- Leads solder wire from a spool into the top of a feeder box.
- Wire: soft, flux-cored, 0.4 to 1.6 mm thick, pulled at up to 50 mm/s. It arrives at a slant from the spool above.
- The box's top wall is 7 mm thick, with an M6 thread right through it. The thread's axis is the line on which the wire must enter the rollers, 46 mm below the wall's top face.
- A light gate inside the box watches the wire, so nothing may hang down below the wall.
- The wire must not be scraped: shavings would clog the tube further on.
- Fitted by hand. The shop can't mould plastics.
- One per feeder, 400 a year.

Soft solder sheds shavings on a metal edge, so the guide is acetal, which is slippery and softer than a steel bush. Without moulding it is turned from rod, which suits a round piece anyway.

The bore is 2 mm and runs straight below its rounded mouth, leaving 0.4 mm of room for the thickest wire. The M6 stud is 7 mm long and ends flush with the wall's inside, out of the light gate's way. A relief 2 mm wide and 4.4 mm across under the head lets the thread run out, so the head seats flat. It leaves a wall of 1.2 mm round the bore, enough for a part tightened by fingers only.

The head is 12 mm across and 12 mm long, which gives those fingers a grip. The slanting wire rubs first at its mouth, and a sharp corner there would shave soft solder even in acetal. So the mouth is rounded to a radius of 3 mm, which opens it to 8 mm at the top and leaves a rim of 2 mm, and it is turned smooth. It is still the place to look for wear.

CAD program (build123d, mm):

```python
"""Inlet guide."""

from build123d import *

RELIEF = {6: (4.4, 2)}  # diameter and width
LEAD_IN = 0.5
FEEDER_END = 7
MOUTH_R = 3  # turned smooth: the slanting wire rubs here


def outline(points):
    with BuildLine() as line:
        Polyline(*points, close=True)
    return Face(line.wire()) if Face(line.wire()).normal_at().Z > 0 else -Face(line.wire())


def stud_profile(m, length):
    """From the tip of a thread up to its relief at a shoulder on z = 0."""
    root, relief = RELIEF[m]
    return [(0, -length), (m / 2 - LEAD_IN, -length), (m / 2, LEAD_IN - length), (m / 2, -relief), (root / 2, -relief), (root / 2, 0)]


INLET_GUIDE = [(1, -FEEDER_END), *stud_profile(6, FEEDER_END)[1:], (6, 0), (6, 12), (1, 12)]
profile = INLET_GUIDE

with BuildPart() as piece:
    with BuildSketch(Plane.XZ):
        add(outline(profile))
    revolve(axis=Axis.Z)
    fillet(piece.edges().group_by(Axis.Z)[-1].sort_by(SortBy.RADIUS)[0], MOUTH_R)  # the bore's upper edge

result = piece.part
```
